Lower half of a toy's greased gearbox, above a steering turntable; 200,000 a year. Datum: the turntable's axis and the plane of three support posts (x left, y rear, z up; mm).

- ABS posts at (0, 39.4), (20.1, −6.1), (−17.2, −12), with spigots 3.8 across, 1.2 high. The turntable must stay centred between them, however the plastics shrink.
- Nylon turntable: roof at z −12.7. In a cup 8.7 wide, floor at −16.6, stands its tube, 5.5 across at its foot and 5.3 at its top, up to −8.1. It turns freely and presses up with 2 N.
- Steel gear pins 2 × 12 at (−12.6, 3.4) and (10.3, 9.5), about 4 N sideways; gears start at z −7.9 and −5.5.
- Gears across their tips: 18.5 and 23.7 on these pins, 18.7 on the turntable's axis, 26 at (0, 21.2); the motor's pinion, 6, at (−23.1, 7.2).
- A shaft's 3 mm end at (0, 21.2) rests at z −10.8.
- Lid on z 1.4: 2.2 mm pins at (20, 21.6), (−10.9, −11.2); 2.3 mm screws at (−16.5, 19.1), (12.3, −7.8).

Two things decide this piece: it is the turntable's bearing, and it holds the gears' centres. Acetal suits both. It runs well against nylon and grips pressed pins. One moulding keeps these centres together.

The bearing is a sleeve 8 mm across and 8.4 mm long. Its bore follows the tube's taper with 0.12 mm of play, and its lower end stands on the cup's floor and takes the weight.

The flange has three slots, 3.9 mm wide and 4.7 mm long, that all point at the turntable's axis. If case and chassis shrink differently, each spigot slides along its slot and the axis stays put. Round holes would bind.

Bosses of 4.6 and 4.4 mm hold the gear pins in bores of 1.94 mm, so 0.06 mm tight and about 3 mm deep. The third boss has a 3.1 mm bearing for the shaft's end. Walls and floor are 1.2 mm thick and follow the gears' outline, with rounded roots.

CAD program (build123d, mm):

```python
"""Gear case. The brief's datum lies at (0, -21.2, 34.6) here; x, y and z point the same ways."""

import math
from build123d import *

S = "smooth"  # marks a point that a curve runs through; all other points are corners
WALL = 1.2  # shells
DRAFT = 1  # degrees
RIB_DRAFT = 0.6
INSIDE_R = WALL / 2  # in the inside corners between walls
PIN_TIGHT = 0.06
PLAY = 0.2
SHORT_SCREW = 6
PILOT_D = 1.84
BOSS_D = 4.6
SPIGOT_D = 3.8
PIN_D = 2.2
MODULE = 0.5
COARSE = 0.6
FIRST_TEETH = (35, 16)
DRIVE_TEETH = (36, 10)
SECOND_TEETH = (46, 10)
WAIST_TEETH = 42
DRIVE_AT = (0, -21.2)  # the turntable's axis
FIRST_ANGLE = 165
GEAR_W = 2
GEAR_Z = 26.7
GEAR_GAP = 0.4
SHAFT_D = 2
CASE_Z, CASE_WALL, CASE_EAR_T, LID_Z, LID_T = 22.6, 1.2, 1.4, 36, 1.2
CASE = [(13.7, 1.4), (9.7, 9.7, S), (0, 13.7, S), (-9.7, 9.7, S), (-13.7, 0), (-13.7, -4.6), (-27.6, -5.8), (-29.2, -9), (-26.6, -16.4), (-20.4, -24.4), (-15.6, -27.6), (-2.6, -31.4), (4, -30.8), (18, -22.6), (23.2, -14.6), (22.2, -5.4)]
CASE_FLANGE = [(23.2, 1.6), (10.6, 19), (3, 21.6), (-3, 21.6), (-11.6, 11.4), (-19.8, 0.8), (-29.2, -4), (-31.5, -9), (-28.6, -17.5), (-22.6, -25.2), (-20.6, -35.4), (-16.6, -37), (-2.6, -33.6), (22, -31.4), (24, -27), (25.5, -14)]
CASE_BACK_SCREW, CASE_FRONT_SCREWS = (0, 18.2), (21, (-17, 215))  # the front ones from the turntable's axis: radius, angles
LID_SCREWS, CASE_PINS = [(-16.5, -2.1), (12.3, -29)], [(20, 0.4), (-10.9, -32.4)]
CASE_FLANGE_R = 0.5  # under the flange, clear of the chassis' posts
SPIGOT_SLOT = 0.8
WAIST_TIP_D = 3
PIVOT_TUBE_D, PIVOT_PLAY, SLEEVE_D, SLEEVE_Z = 5.3, 0.12, 8, (18, 26.4)  # the case's sleeve reaches down into a cup of the turntable


def rect(x0, x1, y0, y1):
    return [(x0, y0), (x1, y0), (x1, y1), (x0, y1)]


def polar(r, angle, centre=(0, 0)):
    return centre[0] + r * math.cos(math.radians(angle)), centre[1] + r * math.sin(math.radians(angle))


def lean(height, angle=DRAFT):
    return height * math.tan(math.radians(angle))


def shifted(outline, inset):
    """An outline moved inward."""
    spots = [Vector(p[0], p[1]) for p in outline]
    hand = math.copysign(1, sum(a.cross(b).Z for a, b in zip(spots, spots[1:] + spots[:1])))
    normals = [Vector(0, 0, hand).cross(b - a).normalized() for a, b in zip(spots, spots[1:] + spots[:1])]
    moved = [spot + (m + n) * (inset / (1 + m.dot(n))) for spot, m, n in zip(spots, normals[-1:] + normals, normals)]
    return [(spot.X, spot.Y, *p[2:]) for spot, p in zip(moved, outline)]


def loop(spots, like):
    """A closed wire through spots, with the corners and the spacing of the outline like."""
    spots, count = [Vector(p) for p in spots], len(like)
    corners = [k for k, p in enumerate(like) if S not in p]
    edges = []
    for a, b in zip(corners or [0], [*corners[1:], corners[0] + count] if corners else [count]):
        run, steps = [spots[k % count] for k in range(a, b + 1)], [0]
        for k in range(a, b):
            steps.append(steps[-1] + math.dist(like[k % count][:2], like[(k + 1) % count][:2]))
        ways = None if corners else [(run[1] - run[-2]) / (steps[1] + steps[-1] - steps[-2])] * 2
        edges.append(Edge.make_line(*run) if len(run) == 2 else Edge.make_spline(run, ways, parameters=steps, scale=False))
    return Wire(edges)


def flat(outline, z=0, inset=0):
    return loop([(p[0], p[1], z) for p in shifted(outline, inset)], outline)


def prism(outline, z0, z1, inset=0, draft=DRAFT):
    """An outline drawn from z0 to z1; it narrows toward z1."""
    return Solid.make_loft([flat(outline, z0, inset), flat(outline, z1, inset + lean(abs(z1 - z0), draft))], ruled=True)


def post(at, d, z0, z1, draft=RIB_DRAFT):
    """A round post or hole, d across at its tip z1 and wider at its root z0."""
    plane, high = Plane((*at, z0), z_dir=(0, 0, z1 - z0)), abs(z1 - z0)
    return Solid.make_cone(d / 2 + lean(high, draft), d / 2, high, plane) if draft else Solid.make_cylinder(d / 2, high, plane)


def turned(profile, axis=Axis.Z):
    """A profile of (radius, place along the axis) revolved."""
    out = Vector(0, 0, -1) if axis.direction.Z == 0 else Vector(1, 0, 0)
    return Solid.revolve(Face(loop([axis.position + out * p[0] + axis.direction * p[1] for p in profile], profile)), 360, axis)


def cut(*tools):
    """A tool is a solid, or a pattern of them in a list."""
    for tool in tools:
        add(tool, mode=Mode.SUBTRACT)


def hole(at, d, z0, z1):
    """A cored hole, d across at its mouth z0."""
    return post(at, d - 2 * lean(abs(z1 - z0), RIB_DRAFT), z0, z1)


def funnel(at, d, z0, z1, lead=0.5):
    """A straight seat with a lead-in at its mouth z0."""
    way = math.copysign(1, z1 - z0)
    return turned([(0, z0 - way * 0.1), (d / 2 + lead + 0.1, z0 - way * 0.1), (d / 2, z0 + way * lead), (d / 2, z1), (0, z1)]).moved(Pos(*at))


def edges_at(shape, z):
    """The edges that lie in a level plane."""
    return ShapeList(edge for edge in shape.edges() if all(abs((edge @ share).Z - z) < 0.001 for share in (0, 0.4, 1)))


def rounded(solid, z, radius=INSIDE_R):
    """A solid with the edges of its end at z rounded."""
    return solid.fillet(radius, edges_at(solid, z))


def roots(face):
    """Where walls and bosses stand on a face, within its outline."""
    return [edge for wire in face.inner_wires() for edge in wire.edges()]


def footed(solid, z, radius=INSIDE_R):
    """A wall or boss with a fillet round its root at z, where it leaves the wall that its end is sunk in."""
    box = solid.bounding_box()
    end = min(box.min.Z, box.max.Z, key=lambda level: abs(level - z))
    sole = prism(rect(box.min.X - 2, box.max.X + 2, box.min.Y - 2, box.max.Y + 2), z, 2 * end - z, draft=0)
    whole = (solid + sole).solid()
    root = roots(whole.faces().filter_by(Plane.XY).filter_by_position(Axis.Z, z - 0.001, z + 0.001)[0])
    return (whole.fillet(radius, root) - sole).solid()


def centres(a, b, module=MODULE):
    return module * (a + b) / 2


def apex(a, b, base):
    """The angle between the sides a and base of a triangle."""
    return math.degrees(math.acos((a * a + base * base - b * b) / (2 * a * base)))


WAIST_CENTRES = centres(SECOND_TEETH[1], WAIST_TEETH, COARSE)
SECOND_AT = polar(WAIST_CENTRES, apex(WAIST_CENTRES, centres(DRIVE_TEETH[1], SECOND_TEETH[0]), -DRIVE_AT[1]) - 90)
FIRST_AT = polar(centres(FIRST_TEETH[1], DRIVE_TEETH[0]), FIRST_ANGLE, DRIVE_AT)
CASE_SCREWS = [CASE_BACK_SCREW, *(polar(CASE_FRONT_SCREWS[0], angle, DRIVE_AT) for angle in CASE_FRONT_SCREWS[1])]
CASE_EAR_Z, MOTOR_Z = LID_Z - CASE_EAR_T, LID_Z + LID_T
UPPER_GEAR_Z = GEAR_Z + GEAR_W + GEAR_GAP
CASE_FLOOR_Z = CASE_Z + CASE_WALL
FIRST_DOWEL_Z, SECOND_DOWEL_Z = CASE_FLOOR_Z, CASE_FLOOR_Z + 2


def case_room(inset=0):
    return prism(CASE, LID_Z + 1, CASE_FLOOR_Z - inset, -0.2 - inset)


def spigot_slot(at):
    """It points at the turntable's axis: three such slots centre the turntable between the posts, however case and chassis shrink."""
    turn = math.degrees(math.atan2(at[1] - DRIVE_AT[1], at[0] - DRIVE_AT[0]))
    with BuildPart() as slot:
        with BuildSketch(Plane((*at, LID_Z + 1))):
            SlotCenterToCenter(SPIGOT_SLOT, SPIGOT_D + 0.1, rotation=turn)
        extrude(amount=CASE_EAR_Z - LID_Z - 2)
    return slot.part


low, high = SLEEVE_Z
with BuildPart() as case:
    add(rounded(prism(CASE, LID_Z - 0.5, CASE_Z, -0.2 - CASE_WALL), CASE_Z, INSIDE_R + CASE_WALL))
    add(prism(CASE_FLANGE, LID_Z, CASE_EAR_Z))
    fillet(roots(case.faces().filter_by(Plane.XY).sort_by(Axis.Z)[1]), CASE_FLANGE_R)
    for at in LID_SCREWS:
        add(post(at, BOSS_D - 0.2, LID_Z - 0.5, MOTOR_Z - SHORT_SCREW - 2))
        cut(hole(at, PILOT_D, LID_Z + 0.1, MOTOR_Z - SHORT_SCREW - 0.8))
    cut(rounded(case_room(), CASE_FLOOR_Z))
    for at, d, top in ((FIRST_AT, 4.6, GEAR_Z - 0.1), (SECOND_AT, 4.4, UPPER_GEAR_Z - 0.1), ((0, 0), WAIST_TIP_D + 2.6, UPPER_GEAR_Z - 0.4), (DRIVE_AT, SLEEVE_D, high)):
        add(footed(post(at, d, CASE_FLOOR_Z - 0.5, top), CASE_FLOOR_Z))
    add(footed(post(DRIVE_AT, SLEEVE_D, CASE_Z + 0.5, low), CASE_Z))
    cut(funnel(FIRST_AT, SHAFT_D - PIN_TIGHT, GEAR_Z - 0.1, FIRST_DOWEL_Z, 0.3), funnel(SECOND_AT, SHAFT_D - PIN_TIGHT, UPPER_GEAR_Z - 0.1, SECOND_DOWEL_Z, 0.3))
    cut(funnel((0, 0), WAIST_TIP_D + 0.1, UPPER_GEAR_Z - 0.4, CASE_FLOOR_Z, 0.3), post(DRIVE_AT, PIVOT_TUBE_D + PIVOT_PLAY, low - 1, GEAR_Z - 0.15))
    cut(funnel(DRIVE_AT, PIVOT_TUBE_D, low, low + 1, 0.4))
    cut([spigot_slot(at) for at in CASE_SCREWS], [funnel(at, PIN_D + PLAY, LID_Z, CASE_EAR_Z - 1, 0.3) for at in CASE_PINS])

result = case.part
```
